One heel of a small indoor floor toy rests on a plain wheel that must turn freely on its axle, while the wheel at the other end of that axle is fixed. The axle is 2 mm steel wire, 7.5 mm above the floor. Along it, measured from the face of the fork that holds it, a 3.2 mm head keeps the wheel on at 5.95 mm. The wheel comes through a slot in the sole, 15.4 mm long, that runs from 0.1 to 6.75 mm on the same scale; the sole lies 3.5 to 5 mm above the floor. The load is about 0.5 N and the speed about 200 rpm, on hard floors with some dust and hair. 100,000 are needed a year.

The axle's height sets the diameter at 15 mm. At half a newton, strength is no question; what matters is that the wheel runs free, round and quiet. I mould it in polypropylene, which slides well on steel, with a 2.1 mm bore on the 2 mm axle and a lead-in at each end.

The tread is 5 mm wide with bevelled edges. The hub stands 0.55 mm past the inner face, so only this small ring can rub on the fork, with 0.2 mm of play on each side. A solid disc 5 mm thick would shrink unevenly, so hub, web and rim are all 1 to 1.6 mm thick. The web lies at the outer face, where the gate can sit on a flat surface away from the tread, and the dish opens inward, out of sight.

CAD program (build123d, mm):

```python
"""Loose wheel. It runs free on the axle and the wheel at the other end is fixed, so that neither skids in a turn.

z = 0 is the rim's inner face, 0.75 mm from the fork's face with the wheel midway in its play; z points outward.
"""

import math
from build123d import *

DRAFT = 1
FREE_D = 2.1
LEAD_IN = 0.3
WHEEL_D = 15
IDLER_W = 5


def pillar(at, start, end, d, draft=DRAFT):
    """A round post along z, d across at height start, that narrows toward height end by draft."""
    base, long = Plane(origin=(*tuple(at)[:2], start), z_dir=(0, 0, end - start)), abs(end - start)
    return Solid.make_cone(d / 2, d / 2 - long * math.tan(math.radians(draft)), long, base) if draft else Solid.make_cylinder(d / 2, long, base)


def mouth(d, z, way, at=(0, 0)):
    """The lead-in of a hole that begins at height z and runs up (1) or down (-1)."""
    return pillar(at, z, z + way * (LEAD_IN + 0.1), d + 1.2 * LEAD_IN, 31)


def bore(d, z0, z1, at=(0, 0)):
    """A hole for a steel shaft, with a lead-in at each end."""
    return pillar(at, z0, z1, d, 0) + mouth(d, z0, 1, at) + mouth(d, z1, -1, at)


hole = bore(FREE_D, -0.55, IDLER_W)

radius, web = WHEEL_D / 2, IDLER_W - 1.4
with BuildPart() as wheel:
    with BuildSketch(Plane.XZ):
        Polygon((0, -0.55), (2.1, -0.55), (2.3, web), (radius - 1.6, web), (radius - 1.5, 0), (radius - 0.5, 0), (radius, 1), (radius, IDLER_W - 2), (radius - 0.5, IDLER_W),
                (0, IDLER_W), align=None)
    revolve(axis=Axis.Z)
    add(hole, mode=Mode.SUBTRACT)

result = wheel.part
```
